A cart's front axle beam rocks 1.5 degrees each way on a single pin. All positions are along the pin from the beam's middle.

The beam has two bronze bushes, from 130 to 205 on each side, with a bore of about 70.1 once pressed in. Outside them stand two frame plates, from 207.5 to 232.5, bored 70.3 and in line to 0.2. Between each bush and its plate a pack of shim rings lies round the pin, bored 70.2 and nominally 2 thick. The pin must stand still in the plates and let the bushes turn on it. A keeper plate, 10 thick, is bolted flat on the outer face of one frame plate, with its straight edge 25 from the pin's axis. It has to stop the pin both from turning and from sliding out.

The worst load is 90 kN. The beam's casters trail, so it acts 140 from the middle, toward either end: the nearer bush takes 83 kN and the other 7. Grease comes through the beam. Nothing else stands in the pin's line within 350 on either side. Yearly need: 60.

With the load 140 mm off the middle, the nearer frame plate carries 90 x (220 + 140) / 440 = 74 kN, and its middle is 52.5 mm from the middle of the bush. That bends the pin with 3.9 kN m, or 115 MPa at 70 mm diameter. Strength is easy; wear and fit decide the rest.

I use 42CrMo4 bar, bought hardened and tempered, and grind it to 69.94. That runs with under 0.2 mm of play in the bushes and still passes through two plates that are 0.2 out of line. One plain diameter suits centreless grinding.

The pin is 490 long. It stands 2.5 mm out of one plate and 22.5 out of the other, where a slot is milled across one side. The slot is 10.6 wide for the 10 mm keeper, and its floor lies 24.6 from the axis, 0.4 short of the keeper's edge. The slot's walls stop sliding and its flat floor stops turning. It lies outside the plate, clear of the bending. Chamfers of 2 mm lead the pin in.

CAD program (build123d, mm):

```python
"""Pivot pin."""

from build123d import *

HEAVY_T = 25
SHIM_T = 2
PIN_D = 70
PIN_PLAY = 0.06
ROCKER_W = 400
BUSH_FLANGE = (105, 5)
END_PLAY = 0.5
PIVOT_GAP = ROCKER_W / 2 + BUSH_FLANGE[1] + END_PLAY + SHIM_T  # the shims take up 4 of welding error between the plates
PIVOT_FACE = PIVOT_GAP + HEAVY_T
PIN_ENDS = (-235, 255)
KEEPER = (130, 50, 10)
KEEPER_DEPTH = 10
KEEPER_PLAY = 0.4
UP = (Align.CENTER, Align.CENTER, Align.MIN)
CUT = Mode.SUBTRACT


def block(w, l, z0, z1, spots=((0, 0),), mode=Mode.ADD):
    with Locations(*[(x, y, z0) for x, y in spots]):
        Box(w, l, z1 - z0, align=UP, mode=mode)


def outline(points, plane=Plane.XY):
    """A sketch through the points; a third number rounds that corner."""
    with BuildSketch(plane) as sketch:
        area = sum(a[0] * b[1] - a[1] * b[0] for a, b in zip(points, points[1:] + points[:1]))
        Polygon(*[p[:2] for p in (points if area > 0 else points[::-1])], align=None)
        for x, y, r in (p for p in points if len(p) == 3):
            fillet(sketch.vertices().sort_by_distance((x, y, 0))[0], r)
    return sketch.sketch


def half_section(points):
    """(radius, z) points, to revolve about z."""
    return outline(points, Plane.XZ)


def stepped(steps, edge=1):
    """The (radius, z) outline of a shaft, with a chamfer on every outside corner."""
    sizes, points = [0] + [d for d, _, _ in steps] + [0], []
    for before, (d, z0, z1), after in zip(sizes, steps, sizes[2:]):
        points += [(d / 2 - edge, z0), (d / 2, z0 + edge)] if before < d else [(d / 2, z0)]
        points += [(d / 2, z1 - edge), (d / 2 - edge, z1)] if after < d else [(d / 2, z1)]
    return [(0, steps[0][1]), *points, (0, steps[-1][2])]


KEEPER_SLOT = (PIVOT_FACE, PIVOT_FACE + KEEPER[2] + 0.6)

with BuildPart() as part:
    revolve(half_section(stepped([(PIN_D - PIN_PLAY, *PIN_ENDS)], 2)), Axis.Z)
    block(2 * (KEEPER_DEPTH + KEEPER_PLAY), PIN_D, *KEEPER_SLOT, [(PIN_D / 2, 0)], CUT)

result = part.part
```
